This is the duct for a counterclockwise 70 mm fan on a quadcopter; it also holds the motor. Volume is 40 a year, with no money for a mould.

Datum: fan axis, z up, air flowing down.

- Rotor: 67.8 mm across, blades from z = 58 to 72, hub foot 30 mm across at z = 57. It turns at up to 33,000 rpm.
- Motor: 28 mm across, hanging below its mounting face at z = 50. It has M3 threads on 16 and 19 mm and cooling holes at radius 10, and must sit on the axis. An 8 mm coupling turns above it, and below its 8 mm high base its bell turns, also 28 mm across. Three 3.4 mm leads leave the base's side 3.2 mm below the face, toward +x, and go out at z = 28. They must stay out of the jet.
- Housing: a slit ring, clamped 0.2 mm tight round the duct, with a 72.4 mm bore from z = 24, an 83.4 mm recess at z = 80, and two 2.4 mm slots at ±y reaching radius 43.2, with M3 bolts at radius 40, z = 46.

Thrust is 14 N. The aircraft yaws by fan torque, so keep most of the 26 degrees of swirl.

Bore, motor seat and supports must share one axis, so I make them as one piece, sintered from PA12 with the axis upright to keep the bore round. No mould is needed.

The bore is 69.4 mm, a tip gap of 0.8, with a 1.5 mm wall. At the top it rolls out in a 6.8 mm radius to an 83 mm intake lip.

The motor sits in a tube of 30 mm bore. Five narrow lands centre its base, and four screws pull it up against a 3 mm plate with a 9 mm hole for the coupling and four cooling holes.

Five vanes, 1.8 mm thick, join tube to duct. They lean 20 degrees with the swirl; upright ones would straighten the air and take the yaw torque back. The sixth support is a strut 7 mm wide with a rounded nose. It shields the leads, which are tied under it at a groove and pass notches in tube and wall.

Two 2.2 mm ears with M3 holes carry thrust and torque into the housing.

The part in CadQuery (millimetres):

```python
"""Fan shroud."""

import math
import cadquery as cq

HEIGHT = 80  # the top of the intake lip
M3_CLEAR = 3.4
LEAD_IN = 0.5
WIRE_Z = 28
WIRE_HOLE = 11
WIRE_WAY = 11
BORE, SHROUD_D, LIP_D = 69.4, 72.4, 83  # a tip gap of 0.8, of which sintering, the clamp and run-out may use 0.55
SHROUD_Z = 24  # its lower end
EAR_T, EAR_R, EAR_H, EAR_BOLT_R, EAR_Z = 2.2, 43, 16, 40, 46
VANES, VANE_T, VANE_Z, VANE_LEAN = 6, 1.8, (32, 55), 20  # the strut over the leads is one of them
TUBE_D, TUBE_BORE, TUBE_Z = 33, 30, (30, 56)
LAND_W, LAND_L = 3, 6  # the lands in the tube that centre the motor
MOUNT_T, MOUNT_HOLE, COOLING_D, COOLING_R = 3, 9, 4.5, 10
STRUT_W, STRUT_T, STRUT_NOSE, TIE_GROOVE = 7, 4, 3, 0.8
MOTOR_Z = 50
MOTOR_D = 28
MOTOR_HOLES = (16, 19)
LEAD_DROP = 3.2  # where the three leads leave the base, clear of the bell
MOTOR_TAPS = [(x * MOTOR_HOLES[0] / 2, 0) for x in (1, -1)] + [(0, y * MOTOR_HOLES[1] / 2) for y in (1, -1)]
WALL = 3
TIE_W = 2.5
LEAD_SLOPE = 55
LEAD_BEND = 12.3
BUNCH_TOP = 2.7
LEAD_EXIT = cq.Location((MOTOR_D / 2, 0, MOTOR_Z - LEAD_DROP))
LEAD_KNEE = LEAD_EXIT * cq.Location((0, 0, -LEAD_BEND)) * cq.Location((0, 0, 0), (0, 1, 0), LEAD_SLOPE) * cq.Location((0, 0, LEAD_BEND))
LEAD_RUN = (MOTOR_Z - LEAD_DROP - WIRE_Z - 2 * LEAD_BEND * (1 - math.cos(math.radians(LEAD_SLOPE)))) / math.sin(math.radians(LEAD_SLOPE))
LEAD_TIE = LEAD_KNEE * cq.Location((TIE_W, 0, 0))


def make_shroud():
    """For a counterclockwise rotor. Sintered in one piece with its lip, vanes, motor tube and ears."""
    lip = (LIP_D - BORE) / 2
    wall = (SHROUD_D - BORE) / 2
    spokes = [360 * k / VANES for k in range(1, VANES)]

    # the strut that shields the motor's leads from the jet, with a groove for their tie
    start, knee, end = (
        cq.Vector(*place.toTuple()[0])
        for place in (LEAD_EXIT, LEAD_KNEE, LEAD_KNEE * cq.Location((2 * LEAD_RUN, 0, 0)))
    )
    way = cq.Wire.assembleEdges([
        cq.Edge.makeTangentArc(start, cq.Vector(1, 0, 0), knee),
        cq.Edge.makeLine(knee, end),
    ])
    shroud = (
        cq.Workplane("YZ", origin=start.toTuple())
        .moveTo(-STRUT_W / 2, BUNCH_TOP)
        .hLine(STRUT_W)
        .vLine(STRUT_T - STRUT_NOSE)
        .tangentArcPoint((-STRUT_NOSE, STRUT_NOSE))
        .hLine(2 * STRUT_NOSE - STRUT_W)
        .tangentArcPoint((-STRUT_NOSE, -STRUT_NOSE))
        .close()
        .sweep(way)
    )
    groove = cq.Workplane(cq.Plane(LEAD_TIE * cq.Location((0, 0, BUNCH_TOP + STRUT_T - TIE_GROOVE)))).box(
        TIE_W + LEAD_IN, 2 * STRUT_W, STRUT_T, centered=(True, True, False)
    )
    shroud = shroud.cut(groove).intersect(ring(BORE + wall, TUBE_BORE + wall, HEIGHT))

    # vanes
    vane = (
        cq.Workplane("YZ", origin=(TUBE_BORE / 2, 0, sum(VANE_Z) / 2))
        .slot2D(VANE_Z[1] - VANE_Z[0], VANE_T, 90 + VANE_LEAN)
        .extrude((BORE + wall - TUBE_BORE) / 2)
    )
    for angle in spokes:
        shroud = shroud.union(vane.rotate((0, 0, 0), (0, 0, 1), angle))

    diagonal = math.sqrt(0.5)
    duct = (
        cq.Workplane("XZ")
        .moveTo(BORE / 2, HEIGHT - lip)
        .threePointArc((LIP_D / 2 - lip * diagonal, HEIGHT - lip + lip * diagonal), (LIP_D / 2, HEIGHT))
        .lineTo(LIP_D / 2, HEIGHT - wall)
        .threePointArc(
            (LIP_D / 2 - (lip - wall) * diagonal, HEIGHT - lip + (lip - wall) * diagonal),
            (SHROUD_D / 2, HEIGHT - lip),
        )
        .lineTo(SHROUD_D / 2, SHROUD_Z + LEAD_IN)
        .lineTo(SHROUD_D / 2 - LEAD_IN, SHROUD_Z)
        .lineTo(BORE / 2, SHROUD_Z)
        .close()
        .revolve(360, (0, 0, 0), (0, 1, 0))
    )
    tube = (
        cq.Workplane("XY", origin=(0, 0, TUBE_Z[0]))
        .circle(TUBE_D / 2)
        .circle(TUBE_BORE / 2)
        .extrude(TUBE_Z[1] - TUBE_Z[0])
    )
    mount = (
        cq.Workplane("XY", origin=(0, 0, MOTOR_Z))
        .circle(TUBE_D / 2)
        .circle(MOUNT_HOLE / 2)
        .extrude(MOUNT_T)
    )
    shroud = shroud.union(duct).union(tube.union(mount))

    # narrow lands with a lead-in grip the motor's base and centre it
    land = (
        cq.Workplane("XZ")
        .polyline([
            (MOTOR_D / 2, MOTOR_Z),
            (MOTOR_D / 2, MOTOR_Z - LAND_L),
            ((TUBE_BORE + wall) / 2, MOTOR_Z - 2 * LAND_L),
            ((TUBE_BORE + wall) / 2, MOTOR_Z),
        ])
        .close()
        .extrude(LAND_W / 2, both=True)
    )
    for angle in spokes:
        shroud = shroud.union(land.rotate((0, 0, 0), (0, 0, 1), angle))

    # ears
    ear = (
        cq.Workplane("YZ")
        .polyline([
            (BORE / 2 + wall / 2, EAR_Z - EAR_H / 2),
            (EAR_R - 2, EAR_Z - EAR_H / 2),
            (EAR_R, EAR_Z - EAR_H / 2 + 2),
            (EAR_R, EAR_Z + EAR_H / 2),
            (BORE / 2 + wall / 2, EAR_Z + EAR_H),
        ])
        .close()
        .moveTo(EAR_BOLT_R, EAR_Z)
        .circle(M3_CLEAR / 2)
        .extrude(EAR_T / 2, both=True)
    )
    shroud = shroud.union(ear).union(ear.mirror("XZ"))

    # four motor screws on the 16 x 19 pattern, and cooling holes over the motor's own
    floor = cq.Workplane("XY", origin=(0, 0, MOTOR_Z))
    screws = floor.pushPoints(MOTOR_TAPS).circle(M3_CLEAR / 2).extrude(MOUNT_T)
    cooling = floor.polarArray(COOLING_R, 45, 360, 4).circle(COOLING_D / 2).extrude(MOUNT_T)
    shroud = shroud.cut(screws).cut(cooling)

    # notches for the phase wires, open at the bottom
    notch = (
        cq.Workplane("XY")
        .box(2 * WALL, WIRE_WAY, MOTOR_Z / 2, centered=(False, True, False))
        .edges("|X")
        .fillet(2)
    )
    for x, top in ((MOTOR_D / 2 - 1, MOTOR_Z - LEAD_DROP + BUNCH_TOP + 0.2), (BORE / 2 - WALL, WIRE_Z + WIRE_HOLE / 2 + 1)):
        shroud = shroud.cut(notch.translate((x, 0, top - MOTOR_Z / 2)))
    return shroud


def ring(outside, bore, height):
    """A plain ring that stands on z = 0. It trims the strut's ends to the tube and the duct."""
    return cq.Workplane("XY").circle(outside / 2).circle(bore / 2).extrude(height)


result = make_shroud()
```
